In the floor lock of a bedside machine, a crank pushes a rubber-soled foot to the floor through this part. With the lock shut, the crank's pin is 2.8 mm to the side of the spindle and 31.9 mm below it, and the foot's pin is straight below the spindle at 73.8 mm. Both pins are 8 mm shoulder screws that leave 5 mm between their heads and the faces behind. The crank turns back 50 degrees to lift the foot, which slides vertically. One foot may carry 600 N, always as a push. The mechanism is near the floor, gets wet when that is mopped, and won't be greased. We use 3,200 a year.

The two pins are √(2.8² + 41.9²) = 42 mm apart, which sets the hole distance. Only a straight push has to pass, so a flat bar with round ends is enough, laser-cut from S235 sheet.

At 4 mm thick it leaves 1 mm of play in the 5 mm gap, so coating and weld scatter on the neighbours can't pinch it. The bar is 18 mm wide. Beside an 8 mm hole that leaves 10 x 4 = 40 mm², and 600 N gives 15 MPa there. The chamfer leaves 3.5 mm of each hole's wall, and the pins press on it with 600 / (8 x 3.5) = 21 MPa.

The holes are reamed, because a laser leaves a rough, slightly tapered wall, and the pins turn in it without grease. Play would not bring the crank back toward centre: a stop holds its pin at 2.8 mm, and the push takes up the play along the link. The link is tumbled and zinc-plated against mop water, holes included: water creeps in beside the pins, and bare steel would rust there and stiffen the lock. The holes are reamed to 8.03 mm before plating, and 5 to 10 µm of zinc on the wall bring them to 8.02 to 8.01 mm.

The model, in build123d:

```python
"""Toggle link. The origin is on the crank pin's axis, not the spindle's; the foot's pin is at y = -42, and z runs through the thickness."""

from build123d import *

RIGHT = (1, 0, 0)
BACK = (0, 1, 0)
UP = (0, 0, 1)
DOWN = (0, 0, -1)
LEAD_IN = 0.5  # chamfer at the mouth of a reamed hole


def drilled(d, at, along, depth, blind=False, mouth=0):
    """A drilled hole, through `depth` of metal unless it is blind; mouth is the diameter of its countersink."""
    return dict(d=d, at=at, along=along, depth=depth, blind=blind, mouth=mouth)


def reamed(d, at, along, depth, blind=False):
    return dict(drilled(d, at, along, depth, blind, d + 2 * LEAD_IN), ream=True)


TOGGLE_LINK = 42
LINK_T = 4
TOGGLE_LINK_HOLES = [reamed(8, (0, y, LINK_T), DOWN, LINK_T) for y in (0, -TOGGLE_LINK)]


def at(x, y, z, way=UP, x_way=None):
    """A place whose z axis points along `way`."""
    return Plane((x, y, z), x_dir=x_way or (RIGHT if abs(way[0]) < 0.9 else BACK), z_dir=way).location


def spun(points):
    """The solid that a closed outline of (radius, z) sweeps about z."""
    return Solid.revolve(Face(Wire.make_polygon([(r, 0, z) for r, z in points])), 360, Axis.Z)


def drill(holes):
    """Cuts a table of holes into the piece that is being built."""
    for h in holes:
        r, depth, mouth = h["d"] / 2, h["depth"], max(h["mouth"], h["d"]) / 2
        wide, floor = h.get("seat", (h["d"], 0))
        points = [(0, -1), (mouth, -1)] + ([(mouth, 0), (wide / 2, mouth - wide / 2)] if mouth > r else []) + ([(wide / 2, floor), (r, floor)] if floor else [])
        if h["blind"] and "pitch" in h:  # the tap drill goes three pitches further
            core = r - h["pitch"] / 2
            points += [(r, depth), (core, depth), (core, depth + 3 * h["pitch"]), (0, depth + 3 * h["pitch"] + 0.6 * core)]
        elif h["blind"] and "ream" in h:  # the drill goes 0.5 further than the reamer
            points += [(r, depth), (r - 0.1, depth), (r - 0.1, depth + 0.5), (0, depth + 0.5 + 0.6 * (r - 0.1))]
        elif h["blind"]:
            points += [(r, depth), (0, depth + 0.6 * r)]
        else:
            points += [(r, depth + 1), (0, depth + 1)]
        add(at(*h["at"], h["along"]) * spun(points), mode=Mode.SUBTRACT)


with BuildPart() as link:
    with BuildSketch():
        SlotCenterPoint((0, -TOGGLE_LINK / 2), (0, 0), 18)
    extrude(amount=LINK_T)
    drill(TOGGLE_LINK_HOLES)

result = link.part
```
